- Anchors the hydraulic cylinder that lifts a rear implement hitch. It spans the chassis between two steel walls whose inner faces are 410 mm apart.
- Cylinder: pulls rearward, nearly level, at the beam's mid-height and 75 mm right of the chassis centre. 24.7 kN rated, 29.7 kN at peak. It hangs in two welded 8 mm lugs on the rear face.
- Upper link: two more 8 mm lugs, 53 mm between centres, rise from the top face about the chassis centre.
- Room from the beam's axis: pumps end 40 mm ahead, and hoses pass 36 mm below.
- Oil, mud and water.
- One per machine, ten machines a year.

This is a plain beam with one heavy load off centre, so a length of square tube does it, sawn and welded in. The flat faces take both pairs of lugs without any preparation.

The pull acts 130 mm from one wall and 280 mm from the other. Taken as simply supported, 29.7 kN × 130 × 280 / 410 gives 2.64 kN·m. A 50 × 50 × 5 mm tube with rounded corners has a section modulus of about 11,300 mm³, so it sees some 233 MPa.

That settles the material. S235 would be at its yield point; S355 leaves a factor of 1.5, a little of which the upper link's pull uses up. A larger tube in mild steel would eat into the room for the pumps ahead and the hoses below, where 50 mm leaves 15 and 11 mm. The length is 410 mm, wall to wall, with square-cut ends.

CAD program (build123d, mm):

```python
"""Ram beam."""

from build123d import *

WALL_Y = 210
WALL_T = 5
TUB = WALL_Y - WALL_T
RAM_BEAM = 50
RAM_BEAM_WALL = 5
X, Y, Z = Vector(1, 0, 0), Vector(0, 1, 0), Vector(0, 0, 1)
AXES = {"x": X, "y": Y, "z": Z}
CUT = Mode.SUBTRACT


def about(half, middle=0):
    return middle - half, middle + half


def rectangle(us, vs, r=0):
    return [(us[0], vs[0], r), (us[1], vs[0], r), (us[1], vs[1], r), (us[0], vs[1], r)]


def across(axis, level=0):
    """The sketch plane square to an axis; its coordinates are the other two, in the order x, y, z."""
    return {"x": Plane.YZ.offset(level), "y": Plane.XZ.offset(-level), "z": Plane.XY.offset(level)}[axis]


def outline(plane, corners):
    """A polygon; a third number rounds that corner."""
    with BuildSketch(plane) as sketch:
        Polygon(*[tuple(corner[:2]) for corner in corners], align=None)
        for u, v, *radius in corners:
            if any(radius):
                fillet(sketch.vertices().sort_by_distance((u, v, 0))[0], radius[0])
    return sketch.sketch


def prism(axis, corners, span, mode=Mode.ADD):
    extrude(outline(across(axis, span[0]), corners), span[1] - span[0], dir=AXES[axis], mode=mode)


def box_tube(axis, width, height, wall, span):
    prism(axis, rectangle(about(width / 2), about(height / 2), 1.5 * wall), span)
    prism(axis, rectangle(about(width / 2 - wall), about(height / 2 - wall), 0.5 * wall), span, CUT)


with BuildPart() as part:
    box_tube("y", RAM_BEAM, RAM_BEAM, RAM_BEAM_WALL, about(TUB))

result = part.part
```
